A robot's camera mast stands above its hull lid, with its lift motor hanging underneath. The pedestal carries the mast and leaves room for that motor.

The datum is the lid's top, at the pedestal's centre; x is forward, y left.

- Lid: mild steel, 8 mm. One of its M8 cap screws stands at x 12, y 49; its 13 mm head must seat flat.
- Mast plate: mild steel, 120 × 80 mm with 8 mm corners, centred. Its underside is 125.4 mm up.
- Motor: 42 mm across, axis at x −32, y 12, its lower end 40 mm up. Its plug faces forward, 52 mm up, and must be reached by hand.
- The deck opening leaves x ±62 and y −42 to 43.
- Load: 200 N down and 100 Nm of tipping in any direction.
- Rain and hose water must run out.
- Permanent joints; one per robot, 200 a year.

Box tube gives the four walls at once, so I saw it from 120 × 80 × 4 mm tube in S235, which welds to the lid and the mast plate. Its outline matches the plate's, and its length is the full 125.4 mm between them. The motor clears the two nearest walls by 3 mm. The lid screw's head clears the left wall by only 2.5 mm, so the weld to the lid stops 10 mm short of the screw's axis on either side.

The front wall has a milled window, 60 mm wide and 100 mm high. It lies in front of the plug, so a hand can reach in. It is open down to the lid, because a sill would hold water round the motor. Its upper corners have a 24 mm radius, which avoids sharp notches.

The window weakens the tube most against tipping fore and aft. There the section modulus is about 28,000 mm³, so 100 Nm gives 3.6 MPa. The 4 mm wall is there for welding and stiffness, not strength.

The part in FreeCAD (millimetres):

```python
"""Mast pedestal."""

import FreeCAD as App
import Part
from FreeCAD import Vector

X = Vector(1, 0, 0)
Z = Vector(0, 0, 1)
LID_T = 8
HULL_TOP = 322
GASKET_SET = 1.6
LID_TOP = HULL_TOP + GASKET_SET + LID_T
FOOT_Z = 467
PEDESTAL = (120, 80)
PEDESTAL_T = 10


def round_along(box, axis, radius):
    """Rounds the edges of a box that run along an axis."""
    edges = [e for e in box.Edges if e.tangentAt(e.FirstParameter).cross(axis).Length < 1e-6]
    return box.makeFillet(radius, edges)


PEDESTAL_H = FOOT_Z - PEDESTAL_T - LID_TOP
PEDESTAL_WINDOW = (60, 100)  # open down to the lid: water runs out, and a hand reaches the motor's plug


def box_tube(width, depth, wall, corner, length):
    outer = Part.makeBox(width, depth, length, Vector(-width / 2, -depth / 2, 0))
    inner = Part.makeBox(
        width - 2 * wall, depth - 2 * wall, length + 2, Vector(wall - width / 2, wall - depth / 2, -1)
    )
    return round_along(outer, Z, corner).cut(round_along(inner, Z, corner - wall))


PEDESTAL_TUBE = (*PEDESTAL, 4, 8)


def pedestal_window():
    width, height = PEDESTAL_WINDOW
    wall = PEDESTAL_TUBE[2]
    # reaches past both sides of the wall, and below the tube by its corner radius
    window = Part.makeBox(
        2 * wall, width, height + 24, Vector(PEDESTAL[0] / 2 - 1.5 * wall, -width / 2, -24)
    )
    return round_along(window, X, 24)


piece = box_tube(*PEDESTAL_TUBE, PEDESTAL_H)
piece = piece.cut(pedestal_window())

result = piece.removeSplitter()
Part.show(result)
```
